The stand of a measuring machine has two long rails of 80 × 80 × 6 mm steel tube, side by side, that carry a heavy table. This part joins them.

- The rails' facing sides are 730 mm apart. The part is welded to both, level with them.
- It keeps the rails parallel and stops them from rolling about their length.
- Sideways load is small: about 70 N when the machine's carriage runs into its stop.
- Nothing may stand above the rails' top face, as the table lies close over it.
- The finished frame is powder-coated and baked.
- Yearly need: 300.

Strength decides nothing at 70 N; stiffness against rolling and a simple joint do. The tie is therefore sawn from the same 80 × 80 × 6 mm S235 tube as the rails. It meets them flush at top and bottom, stays clear of the table, and needs no bar size of its own. The full 80 mm height gives the weld its longest grip against a rail that wants to roll.

Square cuts at 730 mm let the part itself set the distance between the rails.

Once both ends are welded, the tube is closed. Air that warms up during welding, and again in the paint oven, would blow through the last of the weld or the coating. A 5 mm hole in the middle of the lower wall lets it out, and facing down it stays out of sight.

CAD program (build123d, mm):

```python
"""Stand tie."""

import math
from collections import namedtuple
from build123d import *

RIGHT = (1, 0, 0)
BACK = (0, 1, 0)
UP = (0, 0, 1)
TUBE, TUBE_WALL, TUBE_R = 80, 6, 9
STAND_X = (-480, 330)
LEAD_IN = 0.3
Bore = namedtuple("Bore", "kind d depth at way through pitch", defaults=(0,))


def drilled(d, depth, way, places, through=True):
    return [Bore("drill", d, depth, at, way, through) for at in places]


def drill_depth(hole):
    """How far the drill's full diameter goes: past a blind thread or reamed seat by the run-out of tap or reamer."""
    return hole.depth + (0 if hole.through else {"tap": 2.5 * hole.pitch, "ream": 1}.get(hole.kind, 0))


def drill_size(hole):
    return round(20 * (hole.d - {"tap": hole.pitch, "ream": 0.2}.get(hole.kind, 0))) / 20


def bore(holes):
    """Cuts a list of holes into the part that is being built; blind ones end in the drill's point."""
    cutters = []
    for hole in holes:
        r, core, end = hole.d / 2, drill_size(hole) / 2, drill_depth(hole)
        if hole.kind == "sink":
            side = [(r + 0.2, -0.2), (0, r)]
        elif hole.through or hole.kind in ("flat", "seat"):
            end += 0.5 * hole.through
            side = [(r, -0.5), (r, end), (0, end)]
        else:
            wide = hole.depth if hole.kind == "tap" else end
            side = [(r, -0.5), (r, wide), (core, wide), (core, end), (0, end + 0.6 * core)]
        if hole.kind in ("ream", "seat"):
            side[:1] = [(r + LEAD_IN + 0.1, -0.1), (r, LEAD_IN)]
        cutters.append(Plane(hole.at, z_dir=hole.way) * Solid.revolve(Plane.XZ * outline([(0, side[0][1]), *side]), 360, Axis.Z))
    add(cutters, mode=Mode.SUBTRACT)


def outline(corners):
    """A sketch through corners (u, v), or (u, v, radius) where one is rounded."""
    corners = [c for c, before in zip(corners, corners[-1:] + corners[:-1]) if math.dist(c[:2], before[:2]) > 1e-6]
    points, turns = [Vector(*c[:2]) for c in corners], []
    for k, (corner, p) in enumerate(zip(corners, points)):
        back, on = (points[k - 1] - p).normalized(), (points[(k + 1) % len(points)] - p).normalized()
        radius, half = corner[2] if len(corner) > 2 else 0, math.radians(back.get_angle(on)) / 2
        if radius:
            leg = radius / math.tan(half)
            turns.append((p + back * leg, p + (back + on).normalized() * (radius / math.sin(half) - radius), p + on * leg))
        else:
            turns.append((p,))
    edges = []
    for turn, following in zip(turns, turns[1:] + turns[:1]):
        if len(turn) == 3:
            edges.append(Edge.make_three_point_arc(*turn))
        if (following[0] - turn[-1]).length > 1e-6:
            edges.append(Edge.make_line(turn[-1], following[0]))
    return Face(Wire(edges))


def rect(u, v, radius=0):
    return [(u[0], v[0], radius), (u[1], v[0], radius), (u[1], v[1], radius), (u[0], v[1], radius)]


def span(length, middle=0):
    return middle - length / 2, middle + length / 2


def inset(corners, by, closed=True):
    """Corners moved to the left of their direction, with the radii following."""
    points, moved = [Vector(*c[:2]) for c in corners], []
    for k, (corner, p) in enumerate(zip(corners, points)):
        into, out = (p - points[k - 1]).normalized(), (points[(k + 1) % len(points)] - p).normalized()
        if not closed:
            into, out = out if k == 0 else into, into if k == len(points) - 1 else out
        q = p + Vector(0, 0, 1).cross(into + out) * (by / (1 + into.dot(out)))
        radius = corner[2] - by * math.copysign(1, into.cross(out).Z) if len(corner) > 2 and corner[2] else 0
        moved.append((q.X, q.Y, radius))
    return moved


def sketch(axis, at, corners):
    """An outline on the plane square to an axis: (y, z) for X, (x, z) for Y, (x, y) for Z."""
    return {"X": Plane.YZ.offset(at), "Y": Plane.XZ.offset(-at), "Z": Plane.XY.offset(at)}[axis] * outline(corners)


def prism(axis, between, corners, mode=Mode.ADD):
    extrude(sketch(axis, between[0], corners), amount=between[1] - between[0], dir={"X": RIGHT, "Y": BACK, "Z": UP}[axis], mode=mode)


def box_section(width, height, wall, radius):
    outside = rect(span(width), span(height), radius)
    return outside, inset(outside, wall)


def hollow(axis, between, outside, *voids):
    prism(axis, between, outside)
    for void in voids:
        prism(axis, between, void, Mode.SUBTRACT)


STAND_TUBE = box_section(TUBE, TUBE, TUBE_WALL, TUBE_R)
STAND_TIE_L = STAND_X[1] - STAND_X[0] - TUBE
VENT = 5  # welded tubes are vented


def stand_vent(height):
    return drilled(VENT, TUBE_WALL, UP, [(0, 0, -height / 2)])


with BuildPart() as part:
    hollow("X", span(STAND_TIE_L), *STAND_TUBE)
    bore(stand_vent(TUBE))

result = part.part
```
